The gears of a small servo turn on two fixed steel pins, 2 mm h4, whose ends are held in a glass-filled nylon case. A bare pin would work its way into the plastic, so each end needs a seat of its own.
- The moulded seats are 3.46 mm across and 1.4 deep, of which the first 0.3 is a lead-in.
- The worst pin end carries about 120 N sideways when the servo stalls.
- A hardened gear turns on the pin, its end 0.25 to 0.3 mm from the seat's rim. It must not rub on the plastic.
- The pin is pushed in by hand, from the open side.
- Gear centres must hold within 0.02 mm.
- 120,000 a year.

A plain brass bush spreads the pin's load. At 120 N the plastic sees 120 / (3.5 x 0.95) = 36 MPa over the length in contact, against 63 under a bare 2 mm pin.

It is 3.5 mm outside, a press of 0.04 in the seat. The length of 1.6 mm leaves 0.2 standing proud, so that the gear's end meets brass and never the nylon. The bore is 2 mm, a push fit for the pin.

Any runout between bore and outside would shift a gear's centre. The bush is therefore turned, reamed and parted from bar in one chucking, which free-cutting C360 suits. Both outer edges have a 0.15 mm lead-in, so either end can enter the seat's mouth; the bore has its lead-in at one end only, where the pin enters.

The part in build123d (millimetres):

```python
"""Pin bush. Plain outside, with the pin's lead-in at the top."""

from build123d import *

EDGE = 0.15
PIN_D = 2
BUSH_D = 3.5
BUSH_L = 1.6
BUSH_BORE = PIN_D


def turned(*profile):
    """The half section of a round piece, from (diameter, z) corners."""
    with BuildSketch(Plane.XZ) as section:
        with BuildLine():
            Polyline([(d / 2, z) for d, z in profile], close=True)
        make_face()
    return section.sketch


BUSH_PROFILE = [(BUSH_D - 2 * EDGE, 0), (BUSH_D, EDGE), (BUSH_D, BUSH_L - EDGE), (BUSH_D - 2 * EDGE, BUSH_L)]

with BuildPart() as bush:
    revolve(turned(*BUSH_PROFILE, (BUSH_BORE + 2 * EDGE, BUSH_L), (BUSH_BORE, BUSH_L - EDGE), (BUSH_BORE, 0)), Axis.Z)

result = bush.part
```
